The battery opening of a small survey boat is closed by a lid that lands hard on a raised frame. This seal lies in the frame's groove, 7.5 mm wide and 4.1 mm deep. The groove's middle runs 6.5 mm outside an opening of 232 × 180 mm with 28 mm corners. It must hold back 1 m of fresh water, spring back after each battery change and ask little force of ten M4 screws. Make 200 a year.

One metre of water is 9.8 kPa, so the seal must press harder than that all the way round. Soft closed-cell EPDM sponge gives about 40 kPa when squeezed by a third and soaks up hardly any water.

The section is 6 × 6 mm. In the 4.1 mm groove it stands 1.9 mm proud, and the lid's hard stop sets the squeeze at 32%. The groove leaves 0.75 mm on each side for the sponge to spread.

It is die cut from sheet as one closed ring, so there is no butt joint to leak. The ring is about 817 mm long, so it pushes with 817 × 6 × 0.04 = 196 N, or 20 N a screw.

CAD program (build123d, mm):

```python
"""Hood seal."""

from build123d import *

SEAL_W = 6
SEAL_T = 6
SEAL_OUT = 6.5
HOOD_OPENING = (232, 180, 28)


def grown(size, by):
    return size[0] + 2 * by, size[1] + 2 * by, size[2] + by


def band(size, inner, outer):
    """A flat ring between two offsets of a rounded rectangle."""
    with BuildSketch() as flat:
        RectangleRounded(*grown(size, outer))
        RectangleRounded(*grown(size, inner), mode=Mode.SUBTRACT)
    return flat.sketch


opening = HOOD_OPENING

with BuildPart() as seal:
    extrude(band(opening, SEAL_OUT - SEAL_W / 2, SEAL_OUT + SEAL_W / 2), amount=SEAL_T)

result = seal.part
```
